A hot plate's platen stands in a well that keeps solvent vapour and wafers apart from the fibre insulation outside it. The datum is the centre of the tray cover's underside, from which the well hangs.

- M3 screws pass up into the cover at (±153, ±60) and (±90, ±113). The cover's window is 256 x 186 mm.
- The platen's body is 250 x 180 mm, with its underside 5 mm below the datum. Four legs, 19 mm tall, stand on the well's floor at (±115, ±52), each with an 8 mm spigot under a 14 mm foot and a 15 mm washer screwed to the spigot below the floor.
- At 260 °C the legs have moved 126 x 0.0000236 x 240 = 0.7 mm outward. The platen's centre may shift 0.5 mm at most.
- Platen and work weigh up to 50 N.
- All leads leave through a silicone sleeve at the centre, 20 mm across with a 26 mm flange, which must seal.
- An M4 earth stud stands at (5, 55).
- The tray has room for 359 x 279 x 40 mm, insulation included.
- 500 wells a year.

The well must be tight, stand the heat beside a 260 °C platen and let that platen grow. I fold it from 1 mm 304 and TIG-weld the corners with their reliefs, since any gap there would let vapour into the fibre.

The box is 280 x 200 mm and 25 mm deep, which puts its floor 19 mm under the platen and leaves 15 mm of the tray's depth for insulation. Rims 19 mm wide turn outward under the cover. Their 3.8 mm holes give the M3 screws play for folding and welding errors.

Each leg has a slot 8.3 mm wide and 10.3 mm long that points at the centre and stays covered by the foot and the washer below. It allows about 1.2 mm outward, and 0.7 is needed. Because the four slots point inward from different sides, the platen's centre shifts 0.15 / sin 24° = 0.4 mm at most. Round holes of 10.3 mm would allow 1.2 mm.

The sleeve's hole is 19.5 mm, so the 20 mm silicone is squeezed all round.

CAD program (FreeCAD, mm):

```python
"""Platen well. Carries the platen and shuts the insulation off from it. Its corners and their reliefs are TIG-welded tight.

The origin is the centre of the floor's underside, 25 mm below the datum on the tray cover; Z points up.
"""

import math

import FreeCAD as App
import Part
from FreeCAD import Vector

THIN = 1.0
SEAM = 0.25  # between two folded walls at a corner; welded corners are drawn without their beads
WIDE = {3: 3.8, 4: 5.5}  # holes that take up bending, welding or shrinkage


def corners(x, y):
    return [(-x, -y), (x, -y), (-x, y), (x, y)]


POST_D = 8
SLEEVE_SEAT = 19.5
WELL_W, WELL_D, WELL_H, WELL_RIM = 280, 200, 25, 19
SEAT_SCREWS = corners(153, 60) + corners(90, 113)
HEATER_PITCH = 52
LEG_SLOT = POST_D + 0.3
LEGS = corners(115, HEATER_PITCH)
WELL_EARTH = (5, 55)


def bent(across, *outline):
    """Upright section of a bent sheet, from its square corners as (distance across, height, radius)."""
    points = [across * u + Vector(0, 0, v) for u, v, _ in outline]
    edges = []
    end = points[0]
    for before, corner, after, (_, _, r) in zip(points, points[1:], points[2:] + points[:1], outline[1:]):
        back = (before - corner).normalize()
        on = (after - corner).normalize()
        start = corner + back * r
        edges.append(Part.LineSegment(end, start).toShape())
        end = corner + on * r
        if r:
            middle = corner + (back + on) * (r * (1 - math.sqrt(0.5)))
            edges.append(Part.Arc(start, middle, end).toShape())
    edges.append(Part.LineSegment(end, points[0]).toShape())
    return Part.Face(Part.Wire(edges))


def tub(t, width, depth, height, rim):
    """A box folded from one sheet, with outward rims; the long walls lap the short ones."""
    bend, under = 2 * t, height - t
    wall = height - bend * 2
    short = t + SEAM
    x_axis, y_axis = Vector(1, 0, 0), Vector(0, 1, 0)
    parts = []
    for across, run, a, along in (y_axis, x_axis, depth / 2, width), (x_axis, y_axis, width / 2, depth):
        outside = (-a - rim, under, 0), (-a, under, t), (-a, 0, bend), (a, 0, bend), (a, under, t), (a + rim, under, 0)
        inside = (a + rim, height, 0), (a - t, height, bend), (a - t, t, t), (t - a, t, t), (t - a, height, bend), (-a - rim, height, 0)
        section = bent(across, *outside, *inside)
        half = along / 2 - bend
        parts.append(section.translated(run * -half).extrude(run * (2 * half)))
    # the walls run on into the corners
    for y in (-depth / 2, depth / 2 - t):
        parts.append(Part.makeBox(width, t, wall, Vector(-width / 2, y, bend)))
    for x in (-width / 2, width / 2 - t):
        parts.append(Part.makeBox(t, depth - 2 * short, wall, Vector(x, short - depth / 2, bend)))
    return parts[0].multiFuse(parts[1:]).removeSplitter()


def hole(x, y, radius):
    return Part.makeCylinder(radius, WELL_H + 2, Vector(x, y, -1))


def slot(start, end, width):
    along = (end - start).normalize() * (width / 2)
    side = Vector(-along.y, along.x, 0)
    outline = Part.Wire([
        Part.LineSegment(start - side, end - side).toShape(),
        Part.Arc(end - side, end + along, end + side).toShape(),
        Part.LineSegment(end + side, start + side).toShape(),
        Part.Arc(start + side, start - along, start - side).toShape(),
    ])
    return Part.Face(outline).extrude(Vector(0, 0, THIN))


well = tub(THIN, WELL_W, WELL_D, WELL_H, WELL_RIM)
cuts = [hole(0, 0, SLEEVE_SEAT / 2)]
cuts += [hole(x, y, WIDE[3] / 2) for x, y in SEAT_SCREWS]
cuts.append(hole(*WELL_EARTH, 2))
for x, y in LEGS:  # radial slots let the platen grow about its middle
    cuts.append(slot(Vector(0.992 * x, 0.992 * y, 0), Vector(1.008 * x, 1.008 * y, 0), LEG_SLOT))

result = well.cut(cuts).removeSplitter()
Part.show(result)
```
